Handle for a hand pipette, 50,000 a year. The index finger carries it by a hook with an inlay. Wiped with 70% ethanol. Grip within 40 x 30 mm.

Heights from its lower end:
- 2.6 mm: stop for the ejector sleeve's flange.
- 5.2 to 58.2 mm: counter, 21.6 mm across, with a key reaching 14.7 mm rearward. Above that its top wheel, 11.6 mm across, rises to 61.4 mm, and a click spring beside it, reaching 12.7 mm rearward, to 61.2 mm. Two 2 x 20 mm pins at 19 mm, 14 mm apart, hold it against 30 N upward. The counter's figures, 5 mm wide from 39.9 to 56.2 mm, are read from one side.
- 92.5 mm: stop for an 18.2 mm nut, which slides 19.4 mm without turning.
- 95 mm: seat for an 18.6 mm spring and collar round an 8 mm stem, under 35 N.
- 111 mm: underside of an M22 x 1 adjusting nut.
- Rear: a covered pusher travels 8 mm under 25 N; its spring stands at 64 mm.

Two half shells would put a seam through the bores that guide nut and counter, so this is one injection moulding. ABS keeps it light; its resistance to ethanol is still to be tested.

Long cores from both ends meet at a 2.5 mm shelf, and the sliding bores widen 0.6° a side away from it. The shelf's underside stops the nut. Its top seats the spring and stops the collar, and a 9 mm hole passes the stem. Two grooves keep the nut from turning.

At its front end each pin bears on 1.2 mm of wall. With 15 N a pin, shared by its two ends, that is 15 / (2 x 2 x 1.2) = 3.1 MPa.

A rear ridge, 11.8 mm wide, covers the counter's key. Two cheeks at its top locate the pusher's spring and stop the pusher. The hook has a finger hollow of 12.3 mm radius and is cored from above, which avoids a thick lump that would sink.

CAD program (CadQuery, mm):

```python
"""Handle."""

from math import cos, radians, sin, tan
import cadquery as cq

DRAFT = 0.6  # degrees
SLOPE = tan(radians(DRAFT))
SHUT_OFF = 3  # degrees, at the edges where a mould's core shuts on its cavity
PLAY = 0.15  # a side, between mouldings
SEAT_PLAY = 0.05  # a side, where a moulding is only located
FRONT_R, SIDE_Y, BULGE_R, WALL = 13.3, 12.6, 12.5, 1.6
SEAM_X, SEAM_Y, CORNER_X, CORNER_Y, BACK_X, BACK_Y = 10.8, 10.3, 18.6, 7.1, 20, 4.8
TOP_TILT = 8
COVER_H = 103.5
HOOK_X, CROWN_Z, CROWN_R = -22.2, 111, 14.6
FINGER_X, FINGER_Z, FINGER_R, FINGER_CROSS_R = -23.1, 107.6, 12.3, 23
HOOK_PLAN, INLAY_PLAN = (11.6, -28.5, 8.1), (9.9, -26.8, 6.2)  # root radius, nose centre, nose radius
INLAY_ROOT_R = 13.6
INLAY_SUNK = 0.6
HOOK_HOLE_D = 3.4
HOOK_LEG_T = 0.8
HOOK_CATCH_Z = 120.8
WINDOW_Z, WINDOW_W, WINDOW_H, BEZEL_H, BEZEL_DEPTH = 44.8, 6.4, 24, 27, 0.5
MOUTH_H, BORE_R, STEP = 2.6, 10.9, 0.7
PLATE_Z = 58.2
SHOULDER_Z = PLATE_Z + PLAY
SHELF_Z, SHELF_T, UPPER_R = 92.5, 2.5, 9.8
GUIDE_AT, GUIDE_ANGLE, GUIDE_R = 9.8, 49, 1.7  # grooves for the volume nut
GATE_GROOVE_X = -8.8  # a third, shallow groove clears the gates of volume nut, window and counter base
GROOVE_X, GROOVE_W = 14.6, 8.1  # room for the pinions
RIDGE_X, RIDGE_W, RIDGE_FROM, RIDGE_TO, CHEEK_H = 16.3, 11.8, 15.5, 64, 3
PIN_D, PIN_L, PIN_Y, PIN_Z, PIN_GRIP = 2, 20, 7, 19, 0.03  # two cross pins fix the counter base, and so the cone, in the handle
PIN_X = SEAM_X - PIN_L - 0.1
CAL_D = 22
CAL_Z = 111
CAL_H = 7.5
CAL_THREAD_L = 3.6
CAL_TRIM = 0.8
BRAKE_BORE_R = 10.35
CAL_STEP_Z = CAL_Z + CAL_H - CAL_THREAD_L - CAL_TRIM
SPIGOT_D = 8
CAP_Z = 141.5
MODULE = 0.75
WHEEL_TEETH = 20
PINION_TEETH = 8
AXLE_X = MODULE * (WHEEL_TEETH + PINION_TEETH) / 2
DRUM_R = 8
BOSS_R = 1.8
CLICK_T = 0.3
CLICK_H = 3
LOOP_R = BOSS_R + 0.1
PUSHER_W = 8.4
EJECTOR_SPRING = (0.45, 3.7, 28, 44, 34)
CHANNEL_W = EJECTOR_SPRING[1] + 0.5


def bore_r(z):
    """The handle's bore below its shoulder, at height z."""
    return BORE_R - z * SLOPE


def half_section(*points):
    """A profile to be revolved, of corners (radius, height) or (radius, height, fillet)."""
    corners = [point[:2] for point in points]
    profile = cq.Sketch().polygon([*corners, corners[0]])
    for r, z, radius in (point for point in points if len(point) == 3):
        profile = profile.reset().vertices(cq.selectors.NearestToPointSelector((r, z, 0))).fillet(radius)
    return profile.reset()


def egg(r, x, small_r):
    """A circle on the axis and a smaller one at x, joined by their tangents."""
    c = (r - small_r) / x
    s, way = (1 - c * c) ** 0.5, x / abs(x)
    a, b, d, e = (r * c, r * s), (r * c, -r * s), (x + small_r * c, -small_r * s), (x + small_r * c, small_r * s)
    outline = (
        cq.Workplane()
        .moveTo(*b)
        .threePointArc((-way * r, 0), a)
        .lineTo(*e)
        .threePointArc((x + way * small_r, 0), d)
        .close()
    )
    return cq.Sketch().face(outline.val())


def grip_section(inset=0):
    """Handle and rear cover together: round in front, faceted behind."""
    flat_x = (FRONT_R**2 - SIDE_Y**2) ** 0.5
    side = [(-flat_x, SIDE_Y), (flat_x, SIDE_Y), (SEAM_X, SEAM_Y), (CORNER_X, CORNER_Y), (BACK_X, BACK_Y)]
    plan = (
        cq.Workplane()
        .polyline([*side, *[(x, -y) for x, y in side[::-1]]])
        .threePointArc((-FRONT_R, 0), side[0])
        .close()
    )
    return plan.offset2D(-inset, "intersection") if inset else plan


def crown(lift=0):
    """All that lies under the top of handle and hook, raised by lift."""
    r, tilt, far = CROWN_R + lift, radians(TOP_TILT), 2 * BACK_X
    nose, top = (HOOK_X - r, CROWN_Z), (HOOK_X + r * sin(tilt), CROWN_Z + r * cos(tilt))
    half = radians(90 + TOP_TILT) / 2
    return (
        cq.Workplane("XZ")
        .moveTo(*nose)
        .threePointArc((HOOK_X - r * cos(half), CROWN_Z + r * sin(half)), top)
        .lineTo(far, top[1] - (far - top[0]) * tan(tilt))
        .lineTo(far, 0)
        .lineTo(nose[0], 0)
        .close()
        .extrude(far, both=True)
    )


def inlay_plan(inset=0, grow=0):
    """The hook cover's outline, inset from the nominal and then grown evenly all round."""
    return (
        egg(INLAY_PLAN[0] - inset + grow, INLAY_PLAN[1], INLAY_PLAN[2] - inset + grow)
        .circle(INLAY_ROOT_R + min(inset, 0.2) - grow, mode="s")
        .reset()
        .vertices(">X")
        .fillet(1 + grow)
        .reset()
    )


def key_plan(grow=0):
    """The pinions' groove at its upper end, and the keys that ride in it."""
    length = GROOVE_X - 4 + 2 * grow
    return (
        cq.Sketch()
        .push([(GROOVE_X + grow - length / 2, 0)])
        .rect(length, GROOVE_W + 2 * grow)
        .reset()
        .vertices()
        .fillet(1 + grow)
        .reset()
    )


def guide_places():
    return [(GUIDE_AT * cos(radians(GUIDE_ANGLE)), side * GUIDE_AT * sin(radians(GUIDE_ANGLE))) for side in (1, -1)]


def make_pin_holes(start=PIN_X):
    """The holes for the two cross pins, from start to the rear."""
    return (
        cq.Workplane("YZ", origin=(start, 0, 0))
        .pushPoints([(-PIN_Y, PIN_Z), (PIN_Y, PIN_Z)])
        .circle((PIN_D - PIN_GRIP) / 2)
        .extrude(BULGE_R - start)
    )


def make_hook():
    # the finger's hollow, rounded across
    finger = cq.Solid.makeTorus(
        FINGER_R + FINGER_CROSS_R, FINGER_CROSS_R, cq.Vector(FINGER_X, 0, FINGER_Z), cq.Vector(0, -1, 0)
    )
    return (
        cq.Workplane(origin=(0, 0, CROWN_Z + 0.3))
        .placeSketch(egg(*HOOK_PLAN))
        .extrude(CROWN_R)
        .intersect(crown())
        .intersect(cq.Workplane(obj=finger))
        .edges()
        .filter(lambda e: 2 * HOOK_X <= e.positionAt(0.5).x <= -SEAM_X)
        .fillet(0.7)
    )


def make_handle_shell():
    """The handle's outside, still solid."""
    height = CROWN_Z + CROWN_R
    behind = cq.Workplane(origin=(SEAM_X, 0, 0)).box(BACK_X, 2 * BACK_X, height, centered=(False, True, False))
    shell = (
        grip_section()
        .extrude(height)
        .cut(behind)
        .union(cq.Workplane().circle(BULGE_R).extrude(height))
        .intersect(crown())
        .union(make_hook())
    )

    # tongues for the rear cover
    tongue_h = COVER_H - WALL - PIN_Z - PIN_D
    tongues = (
        grip_section(WALL)
        .extrude(tongue_h)
        .intersect(cq.Workplane(origin=(SEAM_X, 0, 0)).rect(2.4, 2 * SIDE_Y).extrude(tongue_h))
        .cut(cq.Workplane().rect(2 * BACK_X, RIDGE_W + 2.4).extrude(tongue_h))
        .translate((0, 0, PIN_Z + PIN_D))
    )

    ridge = (
        cq.Workplane("YZ", origin=(SEAM_X, 0, (RIDGE_FROM + RIDGE_TO) / 2))
        .rect(RIDGE_W, RIDGE_TO - RIDGE_FROM)
        .extrude(RIDGE_X - SEAM_X, taper=DRAFT)
        .faces(">X")
        .edges("|Z")
        .fillet(2.3)
    )

    # two cheeks seat the ejector spring and stop the pusher; their tops lean as its side walls' ends do
    y, top = CHANNEL_W / 2, RIDGE_TO + CHEEK_H
    cheek = (
        cq.Workplane("YZ", origin=(SEAM_X, 0, 0))
        .polyline([(y, RIDGE_TO - 1), (PUSHER_W / 2, RIDGE_TO - 1), (PUSHER_W / 2, top), (y + 0.8, top), (y, top - 1.2)])
        .close()
        .extrude(RIDGE_X - 0.3 - SEAM_X, taper=DRAFT)
        .intersect(between_ends(0, top, SHUT_OFF))
    )
    return shell.union(tongues).union(ridge).union(cheek).union(cheek.mirror("XZ"))


def make_handle_bore():
    """The room under the shelf: mouth, stepped bore, guide and gate grooves, the pinions' groove and the click spring's pocket."""
    bore = (
        cq.Workplane("XZ")
        .placeSketch(half_section((0, 0), (BORE_R, 0), (bore_r(SHOULDER_Z), SHOULDER_Z), (bore_r(SHOULDER_Z) - STEP, SHOULDER_Z),
                                  (bore_r(SHELF_Z) - STEP, SHELF_Z), (0, SHELF_Z)))
        .revolve(360, (0, 0), (0, 1))
    )
    grooves = (
        cq.Workplane()
        .pushPoints([*guide_places(), (GATE_GROOVE_X, 0)])
        .circle(GUIDE_R + SHELF_Z * SLOPE)
        .extrude(SHELF_Z, taper=DRAFT)
    )
    pinion_groove = (
        cq.Workplane()
        .placeSketch(key_plan(SHOULDER_Z * SLOPE), key_plan().moved(cq.Location((0, 0, SHOULDER_Z))))
        .loft(ruled=True)
    )
    click_pocket = (
        cq.Workplane(origin=(AXLE_X + LOOP_R + CLICK_T + PLAY - GROOVE_X, 0, SHOULDER_Z))
        .placeSketch(key_plan())
        .extrude(CLICK_H + 0.05, taper=DRAFT)
    )
    mouth = grip_section(WALL).extrude(MOUTH_H)
    return bore.union(grooves).union(pinion_groove).union(click_pocket).union(mouth)


def make_inlay_seat():
    """The hook cover's recess, the hollow under it and the hole for its snap leg."""
    recess = (
        cq.Workplane(origin=(0, 0, CROWN_Z))
        .placeSketch(inlay_plan(-SEAT_PLAY))
        .extrude(2 * CROWN_R)
        .cut(crown(-INLAY_SUNK))
    )
    depth = CROWN_R + 1
    hollow = (
        cq.Workplane(origin=(0, 0, CROWN_Z))
        .placeSketch(inlay_plan(1.1), inlay_plan(1.1, depth * SLOPE).moved(cq.Location((0, 0, depth))))
        .loft(ruled=True)
        .cut(cq.Workplane("XZ", origin=(FINGER_X, 0, FINGER_Z)).circle(FINGER_R + 2.8).extrude(SIDE_Y, both=True))
    )
    # the hole leaves a ledge for the barb
    ledge = cq.Workplane(origin=(HOOK_X, HOOK_LEG_T / 2 + 0.05, HOOK_CATCH_Z)).box(
        2 * HOOK_HOLE_D, HOOK_HOLE_D, 4, centered=(True, False, False)
    )
    leg_hole = cq.Workplane(origin=(HOOK_X, 0, HOOK_CATCH_Z)).circle(HOOK_HOLE_D / 2).extrude(4).cut(ledge)
    return recess.union(hollow).union(leg_hole)


def between_ends(low, high, draft=1):
    """A slab between two heights, with draft toward the rear."""
    return (
        cq.Workplane("YZ", origin=(SEAM_X, 0, (low + high) / 2))
        .rect(2 * SIDE_Y, high - low)
        .extrude(SEAM_X, taper=draft)
    )


floor, step = SHELF_Z + SHELF_T, CAL_Z - CAL_TRIM - 0.2
upper_bore = (
    cq.Workplane("XZ")
    .placeSketch(half_section((0, SHELF_Z), (SPIGOT_D / 2 + 0.5, SHELF_Z), (SPIGOT_D / 2 + 0.5, floor), (UPPER_R, floor),
                              (UPPER_R + (step - floor) * SLOPE, step), (BRAKE_BORE_R, step), (BRAKE_BORE_R + (CAL_STEP_Z - step) * SLOPE, CAL_STEP_Z, 0.2),
                              (CAL_D / 2, CAL_STEP_Z), (CAL_D / 2, CAP_Z), (0, CAP_Z)))
    .revolve(360, (0, 0), (0, 1))
)

# bezel and window
bezel = cq.Workplane("XZ", origin=(0, BEZEL_DEPTH - SIDE_Y, WINDOW_Z)).rect(2 * SEAM_X, BEZEL_H).extrude(1)
window = cq.Workplane("XZ", origin=(0, -DRUM_R, WINDOW_Z)).rect(WINDOW_W, WINDOW_H).extrude(SIDE_Y - DRUM_R)

hook_hole = cq.Workplane(origin=(HOOK_X, 0, FINGER_Z)).circle(HOOK_HOLE_D / 2).extrude(HOOK_CATCH_Z - FINGER_Z)

handle = (
    make_handle_shell()
    .cut(make_handle_bore())
    .cut(upper_bore)
    .cut(bezel)
    .cut(window)
    .cut(make_pin_holes())
    .cut(make_inlay_seat())
    .cut(hook_hole)
)

result = handle
```
